- 20 needed a year, for a small FPV quadcopter flown outdoors.
- The part closes the clamp under four arm roots, which lie flat on it and run out from the centre at 90° to each other.
- On each arm's line, from the centre: M3 countersunk screws (90°, head 6.72 mm) at 14.3 and 32 mm, put in from below, and at 21.57 mm a board screw with a 5.5 mm head that must pass freely.
- A battery pack is strapped against the underside: nothing may stand proud.
- The strap, 16 mm wide and 1.5 mm thick, runs down past the part on two opposite sides, midway between arms. Its inner face is 19.3 mm from the centre.
- Each screw is tightened to about 1.3 kN. A crash on a motor pulls up to 970 N at an inner screw or 1,170 N at an outer one.
- Keep it as light as the clamp allows.

The screws all lie on two crossing lines, so the plate is a cross with round-ended lobes 9.4 mm wide. That leaves at least 1.3 mm between each 6.8 mm countersink and the plate's outer edge.

The heads must sit flush. Their countersinks are 1.7 mm deep, which sets the sheet at 2 mm. Under a head, 1,330 N on 26 mm² is about 50 MPa. That is low for 7075-T6, which is drilled, countersunk and routed in one piece from the battery side, then anodised.

Hollow waists of 20 mm radius between the lobes come within 14.9 mm of the centre. At the strap's edges the plate is still 2.7 mm clear of it.

Four 6 mm holes pass the board screws, heads included, and leave 0.9 mm to the inner countersinks. No screw uses the middle, so an 18 mm window there takes out 254 mm² x 2 mm, or 1.4 g, and leaves 1.9 mm to the inner countersinks.

The model, in build123d:

```python
"""Lower plate, drawn upside down: the arms lie on the face at z = 0, and the countersinks open on the battery's side at z = 2."""

import functools
import math
from build123d import *

ARM_ANGLES = (0, 90, 180, 270)
INNER_SCREW, OUTER_SCREW = 14.3, 32  # from the centre
SCREW_RADII = (INNER_SCREW, OUTER_SCREW)
STACK_PITCH = 30.5  # standard flight controller pattern, 30.5 x 30.5 for M3
STACK_RADIUS = STACK_PITCH / math.sqrt(2)
PLATE_T = 2
PLATE_LOBE_W, PLATE_WAIST_R = 9.4, 20
STACK_ACCESS_HOLE = 6  # in the lower plate, so that the boards are changed with the arms clamped
PLATE_WINDOW = 18  # lightens the lower plate
SUNK_HOLE, COUNTERSINK_D = 3.4, 6.8  # in the lower plate: no head stands proud against the battery


def around(radius, start=0):
    """A point on each of the four arms' lines."""
    return [(radius * math.cos(math.radians(start + a)), radius * math.sin(math.radians(start + a))) for a in ARM_ANGLES]


SCREW_SPOTS = [spot for radius in SCREW_RADII for spot in around(radius)]


@functools.cache
def cross_outline(play=0):
    """Four round-ended lobes with hollow waists."""
    width = PLATE_LOBE_W + 2 * play
    with BuildSketch() as outline:
        SlotCenterToCenter(2 * OUTER_SCREW, width)
        SlotCenterToCenter(2 * OUTER_SCREW, width, rotation=90)
        fillet(outline.vertices().sort_by_distance((0, 0))[:4], PLATE_WAIST_R - play)
    return outline.sketch


def cross_plate(screw_hole, mouth, stack_hole):
    with BuildPart() as plate:
        extrude(cross_outline(), PLATE_T)
        with Locations(*[(*spot, PLATE_T) for spot in SCREW_SPOTS]):
            CounterSinkHole(screw_hole / 2, mouth / 2, counter_sink_angle=90)
        with Locations(*around(STACK_RADIUS)):
            Hole(stack_hole / 2)
    return plate.part


with BuildPart() as plate:
    add(cross_plate(SUNK_HOLE, COUNTERSINK_D, STACK_ACCESS_HOLE))
    Hole(PLATE_WINDOW / 2)

result = plate.part
```
